We need the large gear that swings a track flipper on a bomb disposal robot. It sits on a hollow sleeve. Take the sleeve's flange face as zero, with plus towards the hull wall. The flange is 104 mm in diameter, runs from 0 to +7, and has eight M6 threads on a 92 mm circle. On the minus side the sleeve has a 79.98 mm collar, 12 mm long, that centres the gear.

The driving pinion has 18 teeth of module 2.5, 20 degrees, from -8 to +8, at 97.5 mm centres. A bracket's face lies at -12 and the hull wall at +10. The bracket's legs come as near as 80.5 mm to the axis.

Peak torque is 390 N m, either way, over 165 degrees of swing. The gear runs greased inside the closed hull. We need 240 a year.

The centres fix the teeth: 2 x 97.5 / 2.5 - 18 = 60, on a 150 mm pitch circle. At 390 N m they carry 5.2 kN. Over a 14 mm face that is about 350 MPa at the root, so I choose 16MnCr5, hobbed and case-hardened. The bore is ground afterwards, because hardening moves it and it centres the gear on the collar.

Only the rim needs the full 14 mm. The web is 5 mm: with a 6 mm screw head under it, that fills 11 of the 12 mm in front of the bracket. The rim's 130 mm recess takes in the 104 mm flange, which puts the web against the flange and the teeth over the pinion. Eight M6 screws clamp it; each passes 390 / 0.046 / 8 = 1.06 kN by friction. Eight 16 mm holes between them take weight out of the web. The tip circle is 155 mm, which clears the bracket's legs by about 3 mm.

CAD program (CadQuery, mm):

```python
"""Flipper gear. z runs towards the hull wall, and the sleeve's flange face, the brief's zero, lies at z = 94."""

from math import acos, cos, degrees, radians, sin, tan
import cadquery as cq

MODULE = 2.5
GEAR_TEETH = 60
BACKLASH = 0.12
GEAR_Z, GEAR_WEB, GEAR_CIRCLE, GEAR_RIM, SLEEVE_COLLAR = (87, 101), (89, 94), 92, 130, 80
CLEAR = {3: 3.4, 4: 4.5, 5: 5.5, 6: 6.6, 8: 9}
LEAD_IN = 0.5


def polar(r, angle):
    return r * cos(radians(angle)), r * sin(radians(angle))


def level(z):
    return cq.Workplane("XY", origin=(0, 0, z))


def seat(d, mouth, floor):
    """A bore with a lead-in at its mouth."""
    lead = mouth + LEAD_IN * (1 if floor > mouth else -1)
    return (
        cq.Workplane("XZ")
        .polyline([(0, mouth), (d / 2 + LEAD_IN, mouth), (d / 2, lead), (d / 2, floor), (0, floor)])
        .close()
        .revolve(360, (0, 0), (0, 1))
    )


def spur(teeth, z0, z1, module=MODULE):
    """Involute teeth of 20 degrees, one centred on +x."""
    pitch = module * teeth / 2
    base, root, tip = pitch * cos(radians(20)), pitch - 1.25 * module, pitch + module

    def involute(r):
        return degrees(tan(acos(base / r)) - acos(base / r))

    def half(r):
        return 90 / teeth - degrees(BACKLASH / 2 / pitch) + involute(pitch) - involute(max(r, base))

    low = max(base, root)
    radii = [low + (tip - low) * (k / 4) ** 1.5 for k in range(5)]
    profile = level(z0).moveTo(*polar(root, -half(low)))
    for k in range(teeth):
        a = 360 * k / teeth
        if low > root:
            profile = profile.lineTo(*polar(low, a - half(low)))
        profile = (
            profile.spline([polar(r, a - half(r)) for r in radii[1:]], includeCurrent=True)
            .threePointArc(polar(tip, a), polar(tip, a + half(tip)))
            .spline([polar(r, a + half(r)) for r in radii[-2::-1]], includeCurrent=True)
        )
        if low > root:
            profile = profile.lineTo(*polar(root, a + half(low)))
        profile = profile.threePointArc(
            polar(root, a + 180 / teeth), polar(root, a + 360 / teeth - half(low))
        )
    return profile.close().extrude(z1 - z0)


web = GEAR_WEB[1] - GEAR_WEB[0]

result = (
    spur(GEAR_TEETH, *GEAR_Z)
    .cut(level(GEAR_Z[0]).circle(GEAR_RIM / 2).extrude(GEAR_WEB[0] - GEAR_Z[0]))
    .cut(level(GEAR_WEB[1]).circle(GEAR_RIM / 2).extrude(GEAR_Z[1] - GEAR_WEB[1]))
    .cut(seat(SLEEVE_COLLAR, *GEAR_WEB[::-1]))
    .cut(level(GEAR_WEB[0]).polarArray(GEAR_CIRCLE / 2, 0, 360, 8).circle(CLEAR[6] / 2).extrude(web))
    .cut(level(GEAR_WEB[0]).polarArray(110 / 2, 22.5, 360, 8).circle(16 / 2).extrude(web))
)
```
